An underwater vehicle's frame is two 10 mm aluminium plates, 180 mm apart between their inner faces. Nine members tie them together, and each carries an item at its middle, alone or with a second member. One design must serve all nine places; 108 are needed a year.

- Each plate has, at every place, two 9 mm holes for M8 screws 22 mm apart. At six places there is also a 5 mm dowel midway between them, reaching 10 mm in.
- Items are held either by two M6 screws 50 mm apart along the member, or by one M12 stud in the middle. At two places a rubber pad is bonded on. The stud is 30 mm long and takes a 6 mm high nut.
- Worst load: 1.5 kN at the middle from a linear actuator along the stud's axis, either way; its 12 mm rod passes through.
- Always flooded with sea water.

One hole pattern covers every item, so the piece is a plain length of 40 × 20 mm flat bar in 6061-T6, sawn, milled at both ends to 180 mm, drilled and hard anodised against sea water. The threads and dowel holes are plugged for the anodising: a 50 µm coat would narrow a dowel hole by 0.05 mm, and the screws need bare threads to bond the bar to the frame's zinc anodes.

The 20 mm thickness leaves 10 mm of the stud for its 6 mm nut. At the middle the 13.5 mm hole, which also passes the actuator's rod, leaves 26.5 mm of width: 1,500 × 180 / 4 = 67.5 N m over 1,767 mm³ is 38 MPa.

Each end has two M8 threads, 18 mm deep and 22 mm apart, with a reamed 5 mm dowel hole between them. The 40 mm width leaves 5 mm of metal outside each thread. Two 6.6 mm holes at 25 mm either side of the middle take the M6 screws. All nine bars get the dowel holes, used or not, so that there is only one piece to stock.

CAD program (build123d, mm):

```python
"""Cross bar."""

from typing import NamedTuple
from build123d import *

DOWN = (0, 0, -1)
SIDES = (-1, 1)  # port, starboard
PITCH = {2: 0.4, 3: 0.5, 4: 0.7, 5: 0.8, 6: 1, 8: 1.25, 10: 1.5, 12: 1.75, 16: 2}
TAP_DRILL = {2: 1.6, 3: 2.5, 4: 3.3, 5: 4.2, 6: 5, 8: 6.8, 10: 8.5, 12: 10.2, 16: 14}
CLEARANCE = {2: 2.4, 3: 3.4, 4: 4.5, 5: 5.5, 6: 6.6, 8: 9, 10: 11, 12: 13.5}
DRILL_POINT = 0.3  # 118 degrees, times the diameter
SUNK_HEAD = 2.24  # ISO 10642, times the thread
FRAME_HALF = 90
BAR_W, BAR_T, BAR_END, BAR_PITCH, FRAME_DOWEL_D = 40, 20, 11, 25, 5


class Bore(NamedTuple):
    """A round hole; depth is that of the full diameter."""

    at: tuple
    along: tuple
    d: float
    depth: float
    tap: float = 0
    tap_depth: float = 0
    pitch: float = 0
    sink: float = 0
    ream: float = 0
    flat: bool = False


def clear(m, at, along, depth, sunk=False):
    return Bore(at, along, CLEARANCE[m], depth + 1, sink=SUNK_HEAD * m * sunk)


def tapped(m, at, along, thread):
    return Bore(at, along, TAP_DRILL[m], thread + 2.5 * PITCH[m], m, thread)


def reamed(d, at, along, depth):
    return Bore(at, along, d - (0.2 if d < 13 else 0.5), depth, ream=d)


def dowel_holes(x, z):
    """In both ends of a piece that lies between the frame plates."""
    return [reamed(FRAME_DOWEL_D, (x, side * FRAME_HALF, z), (0, -side, 0), 12) for side in SIDES]


def facing(at, way, x_dir=None):
    return Location(Plane(origin=at, x_dir=x_dir, z_dir=way))


def drill(bores):
    tools = []
    for b in bores:
        r = (b.ream or b.d) / 2
        mouth = b.tap / 2 or r
        wall = [(b.sink / 2 + 0.5, -0.5), (mouth, b.sink / 2 - mouth)] if b.sink else [(mouth, -0.5)]
        wall += [(mouth, b.tap_depth), (r, b.tap_depth)] if b.tap else []
        floor = [(r, b.depth), *([(b.d / 2, b.depth)] if b.ream else []), (0, b.depth + (0 if b.flat else DRILL_POINT * b.d))]
        half = Face(Wire.make_polygon([(u, 0, w) for u, w in [(0, -0.5), *wall, *floor]]))
        tools.append(Solid.revolve(half, 360, Axis.Z).moved(facing(b.at, b.along)))
    add(tools, mode=Mode.SUBTRACT)


BAR_END_BORES = [tapped(8, (s * BAR_END, side * FRAME_HALF, 0), (0, -side, 0), 18) for side in SIDES for s in SIDES] + dowel_holes(0, 0)
BAR_BORES = BAR_END_BORES + [clear(6, (0, side * BAR_PITCH, BAR_T / 2), DOWN, BAR_T) for side in SIDES] + [clear(12, (0, 0, BAR_T / 2), DOWN, BAR_T)]
bores = BAR_BORES

with BuildPart() as bar:
    Box(BAR_W, 2 * FRAME_HALF, BAR_T)
    drill(bores)

result = bar.part
```
